Hosed water must not enter the joint between a motor and its gearbox flange. The two flanges meet metal to metal; the gearbox side has a ring-shaped bed, 1 mm deep, from 73 to 100.8 mm diameter. Four M6 bolts cross it on an 85 mm circle at 45 degrees to the vertical. They are put in before the motor arrives and must not fall out meanwhile. On the motor side, two screw pockets, 9.2 mm wide, open into the joint 43.5 mm left and right of the centre, and these must be closed off too. The joint is opened at motor changes. We use 5,000 a year.

The flanges set the gap at 1 mm, so the gasket only has to fill it and push back lightly. Closed-cell NBR sponge, 1.5 mm thick, is squeezed by a third. A solid rubber sheet of that thickness could not shrink into the bed and would hold the flanges apart.

- The ring runs from 73.5 to 100 mm diameter, so it drops into the bed with a little room at both edges.
- It covers the two screw pockets with about 2 mm to spare on each side.
- The bolt holes are 5.8 mm, under the bolts' 6 mm, so the sponge grips the threads and keeps the bolts in place.
- An adhesive face holds the ring in its bed while the motor is off.
- It is flat with plain round holes, so one steel-rule die cuts it.

CAD program (OpenSCAD, mm):

```openscad
// Motor gasket.

$fn = 96;

eps = 0.01;

B14_PCD = 85;
GASKET_D = 100;
GASKET_BORE = 73.5;
GASKET_T = 1.5;
GASKET_HOLE = 5.8;  // keeps the motor bolts in the gearbox flange until they are started

DIAGONALS = [45, 135, 225, 315];

module gasket() {
    linear_extrude(GASKET_T)
        difference() {
            circle(d = GASKET_D, $fn = 192);
            circle(d = GASKET_BORE, $fn = 192);
            for (a = DIAGONALS)
                rotate(a)
                    translate([B14_PCD / 2, 0])
                        circle(d = GASKET_HOLE);
        }
}

gasket();
```
